Four 17 kg batteries stand side by side on the 2.7 mm sheet floor of a cabinet, two either side of its middle, with a 30.6 mm gap there. They run from 11 to 240 mm behind the cabinet's front. Keep the two pairs from sliding into the gap when the vehicle moves sideways, with up to 340 N from one pair. An 18 mm grommet for the charger's leads sits in the gap 200 mm from the front, and a tie rod at 230; both must stay free. The batteries are slid in from the front, over a 12 mm high sill that stands on the floor ahead of them. Two cabinets are built a year.

Only the batteries' feet need holding, so a low bar welded to the floor is enough, and it leaves the gap above it open for cables.

The bar is lower than the sill, so the batteries come in above it and are let down on either side. It is 30 mm wide, 0.3 mm clear of each battery, so they go down without jamming. That leaves no room for a weld along its sides, so it must be welded across its two ends only: a 3 mm fillet on the 20 mm between the rounded corners of each end carries the 340 N at under 10 MPa. The length is 140 mm, from 36 to 176 mm behind the front. That holds most of a battery's depth and stops 15 mm short of the grommet's hole.

I laser-cut it from 9.53 mm S235 plate. That height catches the battery's side, and 340 N is nothing to a bar of this size. The corners are rounded to 5 mm, so that no sharp one scores a battery's case as it is let down.

CAD program (CadQuery, mm):

```python
"""Battery spacer. The origin lies on the cabinet's floor under the bar's middle, 106 mm behind the cabinet's front. Y runs along the bar, toward the back."""

import cadquery as cq

T3_8 = 9.53
SPACER = (30, 140)

size = SPACER
t = T3_8
r = 5

result = (
    cq.Workplane("XY")
    .box(size[0], size[1], t, centered=(True, True, False))
    .edges("|Z")
    .fillet(r)
)
```
